Two pull rods draw a clamping beam down, and each turns on a pin at its crank end and another at its beam end, which makes 240 pins a year. The pin is held at one end only, in a 50 mm bore that is at least 50 mm deep, and carries a graphite-plugged bronze bush of 50 mm bore and 35 mm length, lying 1 to 36 mm outside the holding face; a 65 mm washer on the pin's free end keeps the rod on. At every stroke the load rises from almost nothing to 67.5 kN at the bush's middle while the rod swings on the pin, in an enclosed housing without regular greasing.

This is a short cantilever under a pulsing load. 67.5 kN acting 18.5 mm from the face gives 1250 N·m, and a 50 mm pin then sees about 102 MPa where it leaves its bore. 42CrMo4 bears that with ample reserve against fatigue. The bush is pressed with 67.5 kN/(50 x 35) = 39 MPa, so the surface is induction hardened and ground.

One bar has two fits. The held 50 mm is 0.07 mm oversize for a press fit, with a 2 mm taper to start it. The running length is 0.08 mm under 50 mm, and the change lies in the last millimetre before the face.

The pin stands out 36.5 mm, 1.5 mm more than the bush is long, so the washer bears on the pin and the rod stays free. The hole for the washer's M10 thread ends 11.5 mm short of the highly stressed section.

The model, in build123d:

```python
"""Rod pin."""

from build123d import *

RIGHT = (1, 0, 0)
REAR = (0, 1, 0)
DOWN = (0, 0, -1)
CUT = Mode.SUBTRACT
STANDING = (Align.CENTER, Align.CENTER, Align.MIN)
PITCH = {3: 0.5, 4: 0.7, 5: 0.8, 6: 1, 8: 1.25, 10: 1.5, 12: 1.75, 16: 2, 20: 2.5, 22: 1.5, 24: 2, 42: 2, 48: 2, 50: 1.5}
RUNNING = 0.08
PIN_PRESS = 0.07
CRANK_OUT = 1780
ROD_T = 35
PIN_D = 50
PIN_GRIP = 50
PIN_OUT = CRANK_OUT + ROD_T + 1.5


def facing(at, way, across=None):
    """The place whose z points along way, and whose x points across."""
    way, across = Vector(way).normalized(), Vector(across or (REAR if abs(way[0]) == 1 else RIGHT))
    return Location(Plane(at, across - way * across.dot(way), way))


def pegs(points, way, d, length, mode=Mode.ADD):
    with Locations(*[facing(p, way) for p in points]):
        Cylinder(d / 2, length, align=STANDING, mode=mode)


def holes(points, way, d, depth):
    pegs(points, way, d, depth, CUT)


def tapped(points, way, d, depth):
    """Blind threads, the core hole two pitches deeper."""
    holes(points, way, d, depth)
    holes(points, way, round(d - PITCH[d], 1), depth + 2 * PITCH[d])


def outline(corners):
    """A closed outline through (u, v) or (u, v, corner radius)."""
    points = [c[:2] for c in corners]
    if sum(a[0] * b[1] - a[1] * b[0] for a, b in zip(points, points[1:] + points[:1])) < 0:
        points.reverse()
    with BuildSketch() as sketch:
        Polygon(*points, align=None)
        for corner in corners:
            if len(corner) == 3:
                fillet(sketch.vertices().sort_by_distance((*corner[:2], 0))[0], corner[2])
    return sketch.sketch


def turned(profile, mode=Mode.ADD, place=Location()):
    """A profile of (diameter, z), or with a corner radius, turned about z."""
    revolve(place * (Plane.XZ * outline([(p[0] / 2, *p[1:]) for p in profile])), Axis.Z.located(place), mode=mode)


end = PIN_OUT - CRANK_OUT
with BuildPart() as part:
    turned([(0, -PIN_GRIP), (PIN_D - 1.5, -PIN_GRIP), (PIN_D + PIN_PRESS, 2 - PIN_GRIP), (PIN_D + PIN_PRESS, -1), (PIN_D - RUNNING, 0), (PIN_D - RUNNING, end - 1), (PIN_D - 2, end), (0, end)])
    tapped([(0, 0, end)], DOWN, 10, 22)

result = part.part
```
